- Insulates and guides a motor coil where it turns round the end of a stator tooth.
- Datum: end face of the stack; u is the distance from the motor's axis along the tooth.
- The tooth is 7 mm wide, from u 28 to 37.7. A 2.1 mm hole for locating lies at u 39.8.
- Slot liners stand 3 mm out of the stack; their coil-side face is 0.6 mm off the tooth.
- The coil, of 0.9 mm wire, builds up to 9.7 mm above the stack at u 29.2 and 11.8 mm at u 37.
- Teeth follow every 30°, and a 2 mm winding needle passes between them.
- A rotor is threaded through the 52 mm bore.
- At the rear end a circuit board rests 13 mm above the stack.
- Winding temperature up to 155 °C; impregnated afterwards.
- 48,000 a year.

With 48,000 a year and 155 °C, a moulding in glass-filled PPS is the plain choice. It parts at the face that lies on the stack.

The wire needs a round saddle, not the tooth's sharp edge. The crown has a 3.5 mm radius and rises to 7.1 mm, the inside of the wire's arc from liner to liner. Two flanges keep the coil in place. The inner one is 10 mm high and the outer one 13 mm, each above the wire beside it, and the outer one also seats the board.

The inner flange is 11 mm wide, which leaves 3.1 mm between neighbours for the needle. It begins at u 26.6, outside the 26 mm radius of the bore. A 2 mm peg, 3 mm long, drops into the hole until resin fixes the cap.

The saddle is hollow from below, so walls stay near 1.3 mm and do not sink. Flanges have 0.5° of draft.

The part in FreeCAD (millimetres):

```python
"""Tooth cap."""

import math

import FreeCAD as App
import Part
from FreeCAD import Vector

TOOTH_W = 7
SHOE_U = 28
YOKE_U = 37.7
PEG_U = 39.8
PEG_D = 2
PEG_L = 3
LINER_T = 0.5
LINER_PLAY = 0.1
LINER_OVER = 3
LINING = LINER_PLAY + LINER_T
CAP_WALL, CAP_DRAFT, CAP_INNER_W, CAP_INNER_H, CAP_OUTER_W, CAP_OUTER_H = 1.3, 0.5, 11, 10, 16, 13
COIL_OVER = LINER_OVER

inner, outer, crown = SHOE_U - 0.1, YOKE_U + 0.1, COIL_OVER + LINING


def arch(u, width, length):
    """Round-topped bar along x, standing on z = 0."""
    r = width / 2
    a, b = Vector(u, -r, crown), Vector(u, r, crown)
    sides = Part.makePolygon([a, Vector(u, -r, 0), Vector(u, r, 0), b])
    top = Part.Arc(b, Vector(u, 0, crown + r), a).toShape()
    return Part.Face(Part.Wire(sides.Edges + [top])).extrude(Vector(length, 0, 0))


def drafted_block(u, length, width, height, draft):
    """Block centred on (u, 0), standing on z = 0, its four sides leaning inwards."""
    wires = []
    for z in (0, height):
        inset = z * math.tan(math.radians(draft))
        x, y = length / 2 - inset, width / 2 - inset
        wires.append(Part.makePolygon([
            Vector(u - x, -y, z),
            Vector(u + x, -y, z),
            Vector(u + x, y, z),
            Vector(u - x, y, z),
            Vector(u - x, -y, z),
        ]))
    return Part.makeLoft(wires, True, True)


body = arch(inner - CAP_WALL / 2, TOOTH_W, outer - inner + CAP_WALL)
flanges = [
    drafted_block(u, CAP_WALL, width, height, CAP_DRAFT)
    for u, width, height in (
        (inner - CAP_WALL / 2, CAP_INNER_W, CAP_INNER_H),
        (outer + CAP_WALL / 2, CAP_OUTER_W, CAP_OUTER_H),
    )
]

pad_l, pad_w = PEG_D + 1.5, 2 * PEG_D
pad = Part.makeBox(pad_l, pad_w, CAP_WALL, Vector(PEG_U - 0.5 - pad_l / 2, -pad_w / 2, 0))
pad = pad.makeFillet(0.5, [e for e in pad.Edges if abs(e.CenterOfMass.z - CAP_WALL / 2) < 1e-4])

peg = Part.makeCylinder(PEG_D / 2, PEG_L, Vector(PEG_U, 0, -PEG_L))
peg = peg.makeChamfer(0.3, [e for e in peg.Edges if abs(e.CenterOfMass.z + PEG_L) < 1e-4])

cap = body.multiFuse(flanges + [pad, peg]).removeSplitter()

hollow_l, hollow_w = outer - inner - 0.4, TOOTH_W - 2 * CAP_WALL
hollow = arch(inner + 0.2, hollow_w, hollow_l)
core = drafted_block((inner + outer) / 2, hollow_l, hollow_w, TOOTH_W, 2 * CAP_DRAFT)
cap = cap.cut(core.common(hollow)).removeSplitter()

result = cap
Part.show(result)
```
